A bench robot's controller and power supplies sit inside its hollow beam and must draw out of one end as a unit. Datum: middle of the beam's end face, level with the strips that carry the unit; x across, y inward, z up, in mm.

- Bay 152 wide, 37 high; carrying strips at x ±52 to ±68.
- Beam threads M4 in the end face at x ±52, z 41. M4 screws come up through the floor at x ±60, y 588.
- Controller board on eight M3 posts, 8 high: x −63.5 and 15.5; y 29, 127, 210, 294.
- Two supplies, 680 and 350 g, M3 from below: (−17, 395), (−17, 575), (43, 395), (43, 549).
- Openings at the end face: sockets at x −57.5, −31 and 3, widths 17, 32, 31, from z 9 to at most 25; mains inlet 47.5 × 27.5 at x 46, z 20.
- Four M4 earth terminals on bare metal.
- 150 a year.

One piece of sheet can be floor, connector panel and earth at once. I cut it by laser from 1.5 mm 5052 and bend it, and leave it uncoated so that the earth terminals bite on metal.

The floor is 150 mm wide, 1 mm clear of the bay on each side, and 600 mm long. Inside the beam the strips carry it. Drawn out and held by its ends it has to carry itself: flat sheet under 16 N, 12 from supplies and board and 4 from the sheet, would sag 5 × 16 × 600³ / (384 × 70,000 × 42) = 15 mm and strain the board. Two flanges, 18 mm high, prevent that. They start 8 mm from the panel, so the bends don't meet in a corner.

The panel turns up 48 mm and lies on the beam's end face, under the two M4 screws. At the far end, holes for clinch nuts take the screws from below, where no hand can hold a nut.

The part in CadQuery (millimetres):

```python
"""Electronics tray. Slides into the X beam; its turned-up end is the connector panel, two flanges stiffen it, and two screws hold its far end"""

import cadquery as cq

CLEAR = {2: 2.4, 2.5: 2.9, 3: 3.4, 4: 4.5, 5: 5.5, 6: 6.6}
SADDLE_Y = 60
X_DECK = 56
X_STRIP_T = 8
X_FLOOR_STRIP = 11
X_RAIL = 52
X_PORTS = [(side * y, z) for side in (-1, 1) for y, z in ((SADDLE_Y, 6), (X_RAIL, X_DECK - X_STRIP_T / 2))]
TRAY_W, TRAY_L, TRAY_T, TRAY_FLANGE, TRAY_RELIEF, PANEL_H, STANDOFF_H = 150, 600, 1.5, 18, 8, 48, 8
TRAY_SCREWS = [(side * SADDLE_Y, TRAY_L - 12) for side in (-1, 1)]
BOARD_T = 1.6
CLINCH_HOLE = 5.4
CONTROLLER_AT = (-24, 172)
CONTROLLER_HOLES = [(x, y) for x in (-39.5, 39.5) for y in (-143, -45, 38, 122)]
PANEL_PORTS = {"network": (-57.5, 17, 15), "serial": (-31, 32, 14), "stop": (3, 31, 11)}  # middle, width, height above the board
INLET_W = 47.5
INLET_H = 27.5
INLET_AT = (46, 20)
SUPPLY_48 = (62, 220, 31, -17, 485)
SUPPLY_24 = (55, 194, 26, 43, 472)
EARTH_STUDS = [(60, 80), (60, 320), (44, 320), (-63, 400)]  # one lead each: from the inlet, to either supply, to the beam
SIDES = (-1, 1)


def holes(plane, points, d):
    """Cutters for round holes through the sheet."""
    return cq.Workplane(plane).pushPoints(points).circle(d / 2).extrude(TRAY_T)


def window(x, z, width, height):
    """Cutter for a rounded opening in the panel, by its middle."""
    return cq.Workplane("XZ", origin=(x, 0, z)).rect(width, height).extrude(TRAY_T).edges("|Y").fillet(1)


def at(points, x=0, y=0):
    return [(x + p[0], y + p[1]) for p in points]


def supply_screws(supply):
    return [(0, side * (supply[1] / 2 - 20)) for side in SIDES]


board_top, floor, edge = STANDOFF_H + BOARD_T, TRAY_W / 2 - 2 * TRAY_T, TRAY_W / 2
bend = 2 * TRAY_T  # outer radius; the inner one is TRAY_T

# floor and turned-up panel
tray = (
    cq.Workplane("YZ")
    .moveTo(TRAY_L, 0)
    .lineTo(bend - TRAY_T, 0)
    .tangentArcPoint((-TRAY_T, bend), relative=False)
    .lineTo(-TRAY_T, PANEL_H)
    .lineTo(0, PANEL_H)
    .lineTo(0, bend)
    .tangentArcPoint((TRAY_T, TRAY_T), relative=False)
    .lineTo(TRAY_L, TRAY_T)
    .close()
    .extrude(TRAY_W / 2, both=True)
)

# room for the flanges, with a relief at the panel
start = TRAY_RELIEF - 3
tray = tray.cut(
    cq.Workplane("XY")
    .pushPoints([(side * (floor + TRAY_W) / 2, (start + TRAY_L) / 2) for side in SIDES])
    .rect(TRAY_W - floor, TRAY_L - start)
    .extrude(TRAY_T)
)

# floor with its two flanges
flanged = (
    cq.Workplane("XZ", origin=(0, TRAY_RELIEF, 0))
    .moveTo(-edge, TRAY_FLANGE)
    .lineTo(-edge, bend)
    .tangentArcPoint((-floor, 0), relative=False)
    .lineTo(floor, 0)
    .tangentArcPoint((edge, bend), relative=False)
    .lineTo(edge, TRAY_FLANGE)
    .lineTo(edge - TRAY_T, TRAY_FLANGE)
    .lineTo(edge - TRAY_T, bend)
    .tangentArcPoint((floor, TRAY_T), relative=False)
    .lineTo(-floor, TRAY_T)
    .tangentArcPoint((-edge + TRAY_T, bend), relative=False)
    .lineTo(-edge + TRAY_T, TRAY_FLANGE)
    .close()
    .extrude(TRAY_RELIEF - TRAY_L)
)
tray = tray.union(flanged)

# panel openings
for x, width, height in PANEL_PORTS.values():
    tray = tray.cut(window(x, board_top + (height - 0.5) / 2, width, height + 0.5))
tray = tray.cut(window(*INLET_AT, INLET_W, INLET_H))
tray = tray.cut(holes("XZ", [(x, z - X_FLOOR_STRIP) for x, z in X_PORTS if z > X_FLOOR_STRIP], CLEAR[4]))

# floor holes
tray = (
    tray.cut(holes("XY", at(CONTROLLER_HOLES, *CONTROLLER_AT), 4.2))
    .cut(holes("XY", EARTH_STUDS, 4))
    .cut(holes("XY", TRAY_SCREWS, CLINCH_HOLE))
    .cut(holes("XY", [p for s in (SUPPLY_48, SUPPLY_24) for p in at(supply_screws(s), *s[3:])], CLEAR[3]))
)

result = tray
```
